- Holds four rubber end stops between two shutter shafts, in an 8 mm gap between two plates.
- Datum: midway between the shafts, at their height; u sideways, v up. Shafts at u ±22.
- Each shaft carries an arm, 3 mm wide, whose tip sweeps 14.5 mm round it, and a disc reaching 10 mm. The arm swings between straight down and just above level, pointing inward.
- Pads are 4 mm wide, 7 long and 4 thick. The arm must meet their faces at u ±8.7, v 1.95 (from below) and at u ±23.5, v -13.3 (from inside).
- Worst blow: 44 N on one pad.
- On u 0: M3 screws pass at v -0.5 and -13.5, 3 mm dowels at v -7 and -20. A light path 2 mm wide passes at u 2.5, v 5.5. Two more pass beside the shafts, at u ±17.4, v 5.5, and must stay open.
- Room: u ±30, v -24.5 to 11.
- 25 a year.

The arms need the space round both shafts, so what is left is an anchor: a stem between them, a crossbar on top and a foot with two ears. It is milled from aluminium, 8 mm thick to fill the gap.

The upper pads are bonded under the crossbar and the lower ones inside the ears. Each seat lies 4 mm, one pad thickness, behind the face the arm must meet. Stem and foot stand 17.3 mm from the shafts, 2.8 mm clear of the arm tips. That also leaves room for 2 mm corner fillets beside the pads, which therefore sit flat.

The ears are the weak place, 2 mm thick. With 44 N acting 4 mm above the foot, they see at most 44 x 4 x 6 / (8 x 2²) = 33 MPa, far below yield.

Pad seats and dowel holes are cut in one holding, because together they set the stop angles.

The model, in OpenSCAD:

```openscad
// Stop carrier. An anchor between the shafts' discs and arms: the shut stops sit under its crossbar, the open stops inside its ears.

$fn = 96;
eps = 0.01;

CLEAR = 3.4;
LEAD_IN = 0.3;
DOWEL_SLIP_D = 3.02;
SIDES = [0, 1];  // left and right of the middle
SHAFT_U = 22;
// degrees from open to shut, and on to each stop
TRAVEL = 87;
SHUT_OVERRUN = 2;
OPEN_OVERRUN = 3;
VALVE_L = 59;
VALVE_TOP = 10.5;
VALVE_BOTTOM = -23.5;
STOP_T = 8;
ARM_L = 13;
ARM_W = 3;
// the light path, up and inward from each shaft
EYE_R = 7.2;
EYE_ANGLE = 50;
REFERENCE_EYE = [2.5, EYE_R * sin(EYE_ANGLE)];
REFERENCE_HOLE = 2;
PAD_W = 4;
PAD_T = 4;
PAD_R = 11.3;
STOP_FILLET = 2;
SWEEP_R = PAD_R + PAD_W + STOP_FILLET;
SHUT_STOP_V = ARM_L * sin(SHUT_OVERRUN) + ARM_W / 2;
OPEN_LEAN = 90 - TRAVEL - OPEN_OVERRUN;
OPEN_STOP_U = SHAFT_U - PAD_R * tan(OPEN_LEAN) + ARM_W / 2 / cos(OPEN_LEAN);
SENSOR_SCREWS = [[0, -0.5], [0, -13.5]];
SENSOR_DOWELS = [[0, -7], [0, -20]];

stem = SHAFT_U - SWEEP_R;
ear = OPEN_STOP_U + PAD_T;
bar = SHUT_STOP_V + PAD_T;

module drill(places, d, lead_in = 0) {
    for (p = places) translate(p) {
        translate([0, 0, -eps])
            cylinder(d = d, h = STOP_T + 2 * eps);
        if (lead_in > 0)
            translate([0, 0, STOP_T - lead_in])
                cylinder(r1 = d / 2, r2 = d / 2 + lead_in + eps, h = lead_in + eps);
    }
}

module outline() {
    // rounds the inner corners only
    offset(r = -STOP_FILLET) offset(delta = STOP_FILLET)
        for (side = SIDES) mirror([side, 0])
            polygon([
                [0, VALVE_BOTTOM], [VALVE_L / 2, VALVE_BOTTOM], [VALVE_L / 2, -PAD_R],
                [ear, -PAD_R], [ear, -SWEEP_R], [stem, -SWEEP_R],
                [stem, bar], [SHAFT_U - PAD_R, bar], [SHAFT_U - PAD_R, VALVE_TOP], [0, VALVE_TOP]
            ]);
}

module carrier() {
    difference() {
        linear_extrude(STOP_T) outline();
        drill([REFERENCE_EYE], REFERENCE_HOLE);
        drill(SENSOR_SCREWS, CLEAR);
        drill(SENSOR_DOWELS, DOWEL_SLIP_D, lead_in = LEAD_IN);
    }
}

carrier();
```
